- Carries the thrust of a router's cross drive into its saddle: 4.8 kN at peak, left or right.
- Datum: the middle of the saddle's milled top edge, which is 330 mm long and 24.5 mm thick; y runs back over the bridge.
- The edge has M8 threads at x = -140, -30, 30 and 125, y = 0.
- An upright bracket plate stands at x = 165 and carries the drive, whose screw lies at y = 135, 60 mm below the edge. It is to be welded to this part.
- A 101.6 mm square tube will be welded into the corner between the two, from y = 16 to 295.
- The drive's guard comes within 15 mm of the edge's level from below.
- A 71 mm pulley, on an upright axis at x = 0, y = -47, sinks to this level when the ram overruns.
- One per machine, 25 a year.

A plate is stiff in its own plane, so this one lies flat on the saddle's edge with the thrust running along it. It is laser-cut from 12.7 mm mild steel and grows upward only, which leaves the drive's guard its room.

The outline follows the load. At the bracket it is deep, back to y = 305, so that the tube is welded down over its length. From there it tapers to a strip along the saddle.

The thrust acts 135 mm behind the screws: 4,800 x 0.135 = 648 N m. Spread over 265 mm, the four M8 screws see 2.7 kN at worst, even without help from the bracket's own screws.

The pulley's rim comes to y = -12, just where the front edge lies. An arc of 40 mm radius about its axis leaves 4.6 mm all round.

The part in build123d (millimetres):

```python
"""Saddle brace. Lies on the saddle's milled top edge, and takes the X thrust in its own plane"""

from build123d import *

PLATE_13 = 12.7
CLEAR = {3: 3.2, 4: 4.5, 5: 5.5, 6: 6.6, 8: 9, 10: 11, 12: 13.5}
CARRIAGE_30 = (45, 6, 60, 97.4, 70, 40, 10)
CARRIAGE_25 = (40, 5.5, 48, 84, 58, 35, 8)
BRIDGE_FRONT = 805
X_PAD_T = 12.4
SADDLE_W = 330
SADDLE_T = 24.5
SADDLE_BACK = BRIDGE_FRONT - X_PAD_T - CARRIAGE_30[0]
SADDLE_FACE = SADDLE_BACK - SADDLE_T
BRACE_BOLT_XS = (-140, -30, 30, 125)
BRACE_REACH = 305
BOX_TUBE = 101.6
PULLEY_WAY = 80
Z_PAD_T = 25
RAM_BACK = SADDLE_FACE - CARRIAGE_25[0] - Z_PAD_T
Z_SCREW_OFF = 30
Z_SCREW_Y = RAM_BACK + Z_SCREW_OFF


def pierce(d, spots):
    with Locations(*spots):
        Circle(d / 2, mode=Mode.SUBTRACT)


def outline(*corners, mode=Mode.ADD):
    area = sum(a[0] * b[1] - b[0] * a[1] for a, b in zip(corners, corners[1:] + corners[:1]))
    Polygon(*(corners if area > 0 else corners[::-1]), align=None, mode=mode)


half = SADDLE_W / 2
with BuildPart() as brace:
    with BuildSketch() as blank:
        outline((10 - half, -12), (half, -12), (half, BRACE_REACH), (half - BOX_TUBE, BRACE_REACH), (10 - half, 14))
        fillet(blank.vertices().filter_by(lambda v: v.X < half - 1), 6)
        pierce(CLEAR[8], [(x, 0) for x in BRACE_BOLT_XS])
        pierce(PULLEY_WAY, [(0, Z_SCREW_Y - SADDLE_BACK + SADDLE_T / 2)])
    extrude(amount=PLATE_13)

result = brace.part
```
